In a turbomolecular pump's stack, this ring keeps two rows of still blades 7.2 mm apart, face to face, and so sets the running gaps to the spinning row between them, whose tips are 123 mm across and need 1 mm of clearance. Each row is 0.61 mm sheet in two loose halves, 133 mm across, that must not spread; under the lower row stands a ring that ends in a 133.3 mm spigot 1.8 mm high, and over the upper row comes one with a skirt of 133.4 mm bore reaching 1.6 mm below its pressing face. The stack slides into a 136 H8 aluminium bore under 260 N of spring force, hot or cold in high vacuum, and takes 2,000 of these rings a year.

Height is what matters, so the ring is turned from 6061-T6 tube with its two pressing faces parallel and 7.2 mm apart, to ±0.02 mm. Being aluminium, it grows with the bore round it.

The inside is 125 mm, which gives the blade tips their 1 mm. The outside is 135.9 mm, a sliding fit in the bore that centres the ring.

A skirt 1.25 mm thick hangs 1.6 mm below the lower face. It closes round the two sheet halves, then reaches 1 mm further over the spigot beneath, so the halves can't spread and the rings stay in line. It ends 0.8 mm above the next shoulder; the force therefore goes through the sheet and never through the skirt.

On top the ring is cut back to 133.3 mm for 1.8 mm, as a spigot for the next skirt. Small chamfers at the edges help it into the bore.

CAD program (CadQuery, mm):

```python
"""Lower spacer."""

import cadquery as cq

SLIP = 0.05
LEAD_IN = 0.3
LOWER_BORE_R = 68
LOWER_TIP_R = 61.5
TIP_GAP = 1
LOWER_WALL_R = LOWER_TIP_R + TIP_GAP
LOWER_SPACER_H = 7.2
SKIRT_T, SKIRT_H, REBATE_H = 1.3, 1.6, 1.8  # each ring's skirt closes round the stator halves and the ring below
LOWER_SPACER = (LOWER_BORE_R, LOWER_WALL_R, LOWER_SPACER_H)


def turned(profile):
    """The solid that an (r, z) outline sweeps about the z axis."""
    return cq.Workplane("XZ").polyline(profile).close().revolve(360, (0, 0, 0), (0, 1, 0))


def spigot_r(bore):
    return bore - SKIRT_T - SLIP


def skirt(bore, wall):
    """The inside of a ring's skirt, and the face at z = 0 that presses on the stator's rim."""
    return [(bore - SKIRT_T, -SKIRT_H), (bore - SKIRT_T, 0), (wall, 0)]


def spacer_outside(bore, height, next_bore):
    r, spigot, shoulder = bore - SLIP, spigot_r(next_bore), height - REBATE_H
    return [(r - LEAD_IN, -SKIRT_H), (r, LEAD_IN - SKIRT_H), (r, shoulder - LEAD_IN), (r - LEAD_IN, shoulder),
            (spigot, shoulder), (spigot, height - LEAD_IN), (spigot - LEAD_IN, height)]


def spacer(bore, wall, height):
    return turned(spacer_outside(bore, height, bore) + [(wall, height)] + skirt(bore, wall)[::-1])


result = spacer(*LOWER_SPACER)
```
